- Closes the open rear end of a jib's box tube against dust and fingers.
- Tube mouth: 170 x 130 mm inside, 5 mm wall, inner corner radius 5 mm.
- Four 4.5 mm holes in the tube's side walls, two on each side, 18 mm in from the end and 42 mm above and below the middle.
- Tie rods of an air cylinder end 28 mm inside the mouth, 46 mm either side of the middle. Along the side walls 40 mm of depth is free.
- Nothing may stand out behind the tube, which swings past people.
- No load beyond a knock. 20 a year.

A bent channel gives a flush face and two legs that reach the screw holes. It is laser-cut from 4 mm S235 and folded twice. That thickness holds an M4 thread in the legs themselves, so no loose nuts are needed in a closed tube.

The cover is 169.6 mm wide, 0.2 mm clear of each wall. The legs run 28 mm inward, 10 mm past the screws' centres, and stay beside the tie rods. The face itself is only 4 mm deep and keeps 24 mm from them.

Face, bends and legs are all 129 mm high, 0.5 mm clear of the tube above and below. Bends and legs of 118 mm would stay below the tube's rounded corners, but leave an opening of 12 x 6 mm in each corner of the mouth, too small for a finger but open to dust. At full height their square outer edges would foul the rounded corners, so each edge has a bevel of 3.5 mm at 45 degrees. It clears the tube's 5 mm radius by 0.1 mm at the tightest point and leaves a gap of 0.9 mm at the widest. The bevels are ground after folding, to fit each tube, and the swollen ends of the bends are dressed flat with them.

The model, in OpenSCAD:

```openscad
// Rear cover.

$fn = 96;

eps = 0.01;
SIDES = [-1, 1];

OUTER_W = 180;
OUTER_H = 140;
OUTER_WALL = 5;
COVER_T = 4;
COVER_R = 4;
COVER_LEG = 28;
COVER_SCREW_IN = 18;
COVER_SCREW_Z = 42;
COVER_SCREW_D = 4;  // M4, tapped through the legs
// the cover is fitted to each tube
COVER_W = OUTER_W - 2 * OUTER_WALL - 0.4;
COVER_H = OUTER_H - 2 * OUTER_WALL - 1;
COVER_BEVEL = 3.5;

module rounded_rectangle(w, h, r) {
    offset(r = r)
        square([w - 2 * r, h - 2 * r], center = true);
}

module cover_profile() {
    difference() {
        translate([0, -COVER_LEG])
            difference() {
                rounded_rectangle(COVER_W, 2 * COVER_LEG, COVER_R + COVER_T);
                rounded_rectangle(COVER_W - 2 * COVER_T, 2 * (COVER_LEG - COVER_T), COVER_R);
            }
        translate([-COVER_W, -3 * COVER_LEG])
            square([2 * COVER_W, 2 * COVER_LEG]);
    }
}

// A channel that sits flush in the mouth of the tube; its face lies on z = 0, its legs run toward -z, and y is up.
module cover_blank() {
    difference() {
        rotate([90, 0, 0])
            linear_extrude(height = COVER_H, center = true)
                cover_profile();

        // bevels that clear the tube's rounded corners
        for (s = SIDES, j = SIDES)
            translate([s * COVER_W / 2, j * COVER_H / 2, 0])
                rotate([0, 0, 45])
                    cube([sqrt(2) * COVER_BEVEL, sqrt(2) * COVER_BEVEL, 3 * COVER_LEG], center = true);
    }
}

module cover_holes() {
    for (s = SIDES, j = SIDES)
        translate([s * (COVER_W - COVER_T) / 2, j * COVER_SCREW_Z, -COVER_SCREW_IN])
            rotate([0, 90, 0])
                cylinder(d = COVER_SCREW_D, h = COVER_T + 2 * eps, center = true);
}

difference() {
    cover_blank();
    cover_holes();
}
```
